- Closes the carrier of a joint reducer and supports the motor end of three cranks.
- Heights from the carrier's arm face. The plate rests on three posts at z = 94; the motor face is at z = 137.
- Six M16 x 40 socket screws enter the posts, in pairs 25 mm apart on a 163 mm circle, midway between cranks. Three 10 x 40 mm taper pins stand 8 degrees clockwise of that, seen from the motor, on a 122 mm circle.
- Main bearing: 200 mm bore, outer face at z = 113, pressed down through a 5 mm spacer of 214 mm outside.
- Crank bearing cups: 58 mm outside, at 63 mm radius, z = 94.8 to 110.8, then a 1 mm shim and a DIN 472 ring.
- A 48 mm input shaft turns in the centre.
- Half the output torque passes through: 7,840 Nm in an emergency stop.
- Yearly need: 10,000, each kept with its own carrier.

This plate has to hold crank bores in line with those of the carrier, so it is finished as a pair with it: screwed, pinned, then ground through both. I use ductile iron, sand cast and machined all over.

It is 31 mm thick. The lower part is the bearing seat; above z = 118 a rim of 214 mm, 7 mm thick, presses on the spacer. The screw heads sink into 18 mm counterbores, 2 mm below the face, with 13 mm of iron under them. At 26 mm across, the two counterbores of a pair run into each other, which does no harm.

Crank bores leave 8 mm of wall to the bearing seat and 8 mm to the 52 mm centre hole. The ring grooves have 11 mm of metal above them to take the crank bearings' thrust. A shallow 40 x 9.5 mm recess takes the part number.

CAD program (CadQuery, mm):

```python
"""End plate."""

import math
import cadquery as cq

LENGTH = 125
MID_Z = 68
EDGE = 0.5
LEAD_IN = 1
PRESS = 0.02  # interference of the bearing seats and dowels, on the diameter
MAIN_ID = 200
MAIN_T = 24
CARRIER_SEAT_D = MAIN_ID + PRESS
PIN_RING_W = 42
DISC_T = 19
SHOULDER_HIGH = MID_Z + PIN_RING_W / 2
CRANKS, CRANK_R, CENTRE_HOLE_D = 3, 63, 52
POST_ANGLE = 180 / CRANKS
PLATE_D, SPACER_T = 214, 5  # the spacer is ground in grades, to set the main bearings' preload
SPACER_Z = SHOULDER_HIGH + MAIN_T
PLATE_RIM_Z = SPACER_Z + SPACER_T
POST_H = 52
POST_TOP = MID_Z + POST_H / 2
SCREW_PCD = 163
SCREW_SPACING = 25
SCREW_ANGLE = math.degrees(math.asin(SCREW_SPACING / SCREW_PCD))
SCREW_HOLE_D, COUNTERBORE_D, COUNTERBORE_DEPTH, COUNTERBORE_EDGE = 17.5, 26, 18, 0.7
DOWEL_MOUTH_D, DOWEL_MOUTH_DEPTH, DOWEL_PCD, DOWEL_ANGLE = 12, 11, 122, -8
DOWEL_D = 10
DOWEL_TAPER = 1 / 50
DOWEL_DEPTH, DOWEL_DRIVE, DOWEL_DRILL_D = 22, 3, 9.7  # in the post; room to be driven on
DOWEL_Z = POST_TOP - DOWEL_DEPTH
RECESS_AT, RECESS_L, RECESS_W, RECESS_DEPTH, RECESS_CORNER = 34.5, 40, 9.5, 1, 1.2
DRILL_POINT = 140
REAM_RUN_OUT = 2
CUP_D = 58
CRANK_BORE_D = CUP_D - 0.005  # K5: the cups have no play, and yet slide under their preload
TAPER_T = 21
WASHER_T = 2.8
SHIM_T = 1
CONE_SEAT = DISC_T + WASHER_T  # from MID_Z, like the next two
CUP_SEAT = CONE_SEAT + TAPER_T
SHIM_SEAT = CUP_SEAT + SHIM_T
BORE_RING_T, BORE_RING_GROOVE_D, BORE_RING_GROOVE_W = 2, 61, 2.15  # DIN 472 58
CRANK_ANGLES = [360 / CRANKS * k for k in range(CRANKS)]


def polar(radius, angle):
    return radius * math.cos(math.radians(angle)), radius * math.sin(math.radians(angle))


def at_posts(pcd, angles):
    """The same holes at each of the three posts."""
    return [polar(pcd / 2, crank + POST_ANGLE + angle) for crank in CRANK_ANGLES for angle in angles]


CRANK_AT = [polar(CRANK_R, angle) for angle in CRANK_ANGLES]
SCREWS_AT = at_posts(SCREW_PCD, (-SCREW_ANGLE, SCREW_ANGLE))
DOWELS_AT = at_posts(DOWEL_PCD, (DOWEL_ANGLE,))


def section(points):
    """A half section of (radius, height) points, to revolve about z."""
    return cq.Workplane("XZ").polyline(points).close()


def dowel_seat():
    """(radius, height) at both ends of the taper that runs through end plate and post."""
    return [((DOWEL_D - PRESS + (z - DOWEL_Z) * DOWEL_TAPER) / 2, z) for z in (DOWEL_Z - DOWEL_DRIVE, LENGTH - DOWEL_MOUTH_DEPTH)]


def dowel_hole():
    (small, low), (large, high) = dowel_seat()
    drill, end = DOWEL_DRILL_D / 2, low - REAM_RUN_OUT
    return section([
        (0, LENGTH), (DOWEL_MOUTH_D / 2, LENGTH), (DOWEL_MOUTH_D / 2, high), (large, high), (small, low), (drill, low),
        (drill, end), (0, end - drill / math.tan(math.radians(DRILL_POINT / 2)))]).revolve(360, (0, 0, 0), (0, 1, 0))


# Screwed and pinned to its carrier before the crank bores and the bearing seats are ground through both; the two stay a pair
hole, rim, seat = CENTRE_HOLE_D / 2, PLATE_D / 2, CARRIER_SEAT_D / 2
groove_top = MID_Z + SHIM_SEAT + BORE_RING_T
plate = (
    section([
        (hole, POST_TOP), (seat - LEAD_IN, POST_TOP), (seat, POST_TOP + LEAD_IN), (seat, PLATE_RIM_Z),
        (rim - EDGE, PLATE_RIM_Z), (rim, PLATE_RIM_Z + EDGE), (rim, LENGTH - EDGE), (rim - EDGE, LENGTH),
        (hole + LEAD_IN, LENGTH), (hole, LENGTH - LEAD_IN)])
    .revolve(360, (0, 0, 0), (0, 1, 0))
    .copyWorkplane(cq.Workplane("XY", origin=(0, 0, LENGTH)))
    .pushPoints(CRANK_AT)
    .cskHole(CRANK_BORE_D, CRANK_BORE_D + 2 * LEAD_IN, 90)
    .pushPoints(SCREWS_AT)
    .cboreHole(SCREW_HOLE_D, COUNTERBORE_D, COUNTERBORE_DEPTH)
    .pushPoints(SCREWS_AT)
    .cskHole(SCREW_HOLE_D, COUNTERBORE_D + 2 * COUNTERBORE_EDGE, 90)  # the chamfer of the counterbores
)
for x, y in DOWELS_AT:
    plate = plate.cut(dowel_hole().translate((x, y, 0)))

grooves = (
    cq.Workplane("XY", origin=(0, 0, groove_top))
    .pushPoints(CRANK_AT)
    .circle(BORE_RING_GROOVE_D / 2)
    .extrude(-BORE_RING_GROOVE_W)
)
recess = (  # for the part number
    cq.Workplane("XY", origin=(0, 0, LENGTH))
    .center(RECESS_AT, 0)
    .rect(RECESS_W, RECESS_L)
    .extrude(-RECESS_DEPTH)
    .edges("|Z")
    .fillet(RECESS_CORNER)
    .rotate((0, 0, 0), (0, 0, 1), -POST_ANGLE)
)

result = plate.cut(grooves).cut(recess)
```
